Bearing housing for the spindle that turns a soldering iron; 300 a year.

It sits in a 32 mm bore through a 10 mm thick aluminium shelf. Take the shelf's top as z = 0 and the bore as the axis. The shelf has four M3 threads on a 28 mm square. A 5 mm stop pin stands up from it at a radius of 20.5 mm, 22.5 degrees clockwise from one of those threads, seen from above.

The spindle carries two bearings, 12 x 24 x 6. The lower one fills z = -14 to -8 and is fixed. The upper one fills z = 20 to 26 and must float along the axis, because a wave washer under its outer ring, 1.6 mm high when loaded, preloads the pair with 65 N. A sleeve of 15 mm diameter turns between them.

The tool can push sideways with 20 N, 200 mm below the lower bearing. Within a radius of 27 mm nothing else is in the way up to z = 11. From there a fixed bracket comes within 24 mm of the axis when the shelf is fully raised, and from z = 24 a sensor's arm stands within 17 mm of it. At z = 29.5 a flag turns.

Both bearing seats must share one axis, and the whole piece is round, so I turn it from 6061 bar. The holes in its flange are drilled afterwards.

The side push loads the upper bearing with 20 x 200 / 34 = 118 N and the lower with 138 N, which is light for this bearing size. Aluminium with 4 mm of wall round the seats is ample.

The lower seat is bored to 23.99 mm, so the outer ring is pressed in. The upper is 24.01 mm, so its ring can slide under the washer's 65 N. It is 7.6 mm deep: the bearing's 6 mm and the washer's 1.6 mm. Between the seats a 21 mm bore leaves a 1.5 mm step for ring and washer, and clears the sleeve.

A spigot of 31.95 mm centres the housing in the shelf. The flange is 50 mm across and 5 mm thick. It takes the four screws, and has a 5.5 mm hole for the stop pin. A hole of 5 mm, the pin's own size, would have no play and the pin would bind in it; 5.5 mm leaves 0.25 mm all round for errors of place.

The part in CadQuery (millimetres):

```python
"""R housing. The shelf's top, z = 0 in the brief, lies at z = 36 here."""

from math import cos, radians, sin
import cadquery as cq

CLEARANCE = {2.5: 2.9, 3: 3.4, 4: 4.5, 5: 5.5, 6: 6.6, 8: 9}
BEARING = {624: (4, 13, 5), 686: (6, 13, 5), 688: (8, 16, 5), 6901: (12, 24, 6)}
SEAT = {number: outside - 0.01 for number, (_, outside, _) in BEARING.items()}  # bored N7
LEAD_IN = 0.4
DOWEL = 5
SHELF_Z = (26, 36)
HOUSING_Z = (22, 62)
HOUSING_D = 32
HOUSING_FLANGE = 5
WAVE_GAP = 1.6
SLIP_SEAT = BEARING[6901][1] + 0.01
VANE_ANGLE = 112.5
STOP_RADIUS = 20.5
R_STOP = (-STOP_RADIUS * cos(radians(VANE_ANGLE)), -STOP_RADIUS * sin(radians(VANE_ANGLE)))

(low, high), seat, wide, flange = HOUSING_Z, SEAT[6901], BEARING[6901][2], (SHELF_Z[1], SHELF_Z[1] + HOUSING_FLANGE)
spigot = HOUSING_D - 0.05

# half section as (diameter, z): up the outside, then down through the bores
outside = [(spigot - 1, low), (spigot, low + 0.5), (spigot, flange[0]), (50, flange[0]), (50, flange[1]), (HOUSING_D, flange[1]), (HOUSING_D, high - 0.5), (HOUSING_D - 1, high)]
slip_bore = [(SLIP_SEAT + 2 * LEAD_IN, high), (SLIP_SEAT, high - LEAD_IN), (SLIP_SEAT, high - wide - WAVE_GAP), (21, high - wide - WAVE_GAP)]
seat_bore = [(21, low + wide), (seat, low + wide), (seat, low + LEAD_IN), (seat + 2 * LEAD_IN, low)]

body = (
    cq.Workplane("XZ")
    .polyline([(d / 2, z) for d, z in outside + slip_bore + seat_bore])
    .close()
    .revolve(360, (0, 0, 0), (0, 1, 0))
)

screw_holes = (
    cq.Workplane("XY", origin=(0, 0, flange[0]))
    .rarray(28, 28, 2, 2)
    .circle(CLEARANCE[3] / 2)
    .extrude(HOUSING_FLANGE)
)

# the shelf holds the stop pin; here it passes with play
stop_hole = (
    cq.Workplane("XY", origin=(0, 0, flange[0]))
    .center(*R_STOP)
    .circle(CLEARANCE[DOWEL] / 2)
    .extrude(HOUSING_FLANGE)
)

result = body.cut(screw_holes).cut(stop_hole)
```
